A flat steel cover, 3 mm thick, closes a cable window 210 mm wide and 90 mm high in the side of a robot. People lean tools against it. It needs a stiffener on its outside.

- Datum: the window's centre. The stiffener runs level, centred 25 mm toward the robot's front and 40 mm down.
- Above it, a small hatch has its lower edge 6 mm below the datum.
- Below it, the cover ends 86 mm under the datum.
- Moving cables pass outside, so it may stand out 30 mm at most.
- Spray must run off it.
- It stays on the cover for good and is painted with it.
- Yearly need: 40.

A thin sheet is stiffened most cheaply by a folded section welded to it. This one is a channel of 2 mm mild steel, cut by laser and bent twice, which suits 40 a year without tooling.

Its back lies flat on the cover, and its two flanges point outward. It is 150 mm long, 50 mm wide and 15 mm high. Its upper side stays 9 mm below the hatch.

Alone it has a second moment of about 2,600 mm⁴. A 50 mm strip of the 3 mm cover has 50 × 3³ / 12 = 112 mm⁴, so the cover becomes more than twenty times as stiff along the channel's own 150 mm. The channel stops 55 mm short of the window's rear side and 5 mm short of its front side, and its lower 20 mm lies below the window, so the middle of the window stays bare sheet. That sheet spans only the window's height of 90 mm: a push of 200 N on a 50 mm strip bends it 200 × 90³ / (48 × 206,000 × 112) = 0.13 mm. Both ends are open, so water that collects on the lower flange runs out.

The upper bend has an outside radius of 4 mm, which leaves a level groove 4 mm deep against the cover. Left open, it would hold spray, which would creep behind the back. So after welding and before painting, the groove and the back's other edges are closed with paintable seam sealer, smoothed in the groove to slope away from the cover. The flanges' four outer corners stand out 15 mm, where square ones could cut a hand: they are rounded to 5 mm in the laser cut, and the edges are deburred.

The part in FreeCAD (millimetres):

```python
"""Cover channel. Origin: the middle of its back, on the cover's outer face, 25 toward the robot's front from the window's centre and 40 below it. x points to the front, y down and z out from the cover."""

import FreeCAD as App
import Part
from FreeCAD import Vector

LENGTH, WIDTH, HEIGHT = 150, 50, 15
t = 2


def edges_at(shape, length, z):
    """The edges of a given length whose middle lies at height z."""
    return [e for e in shape.Edges if abs(e.Length - length) < 1e-4 and abs(e.CenterOfMass.z - z) < 1e-4]


y = WIDTH / 2
section = [(-y, 0), (y, 0), (y, HEIGHT), (y - t, HEIGHT), (y - t, t), (t - y, t), (t - y, HEIGHT), (-y, HEIGHT), (-y, 0)]
face = Part.Face(Part.makePolygon([Vector(-LENGTH / 2, v, w) for v, w in section]))
channel = face.extrude(Vector(LENGTH, 0, 0))

# The inside radius is one thickness
channel = channel.makeFillet(2 * t, edges_at(channel, LENGTH, 0))
channel = channel.makeFillet(t, edges_at(channel, LENGTH, t))

# The flanges' outer corners are rounded, to spare hands. Once welded on, the back is closed all round with seam sealer, and then painted
channel = channel.makeFillet(5, edges_at(channel, t, HEIGHT))

result = channel
Part.show(result)
```
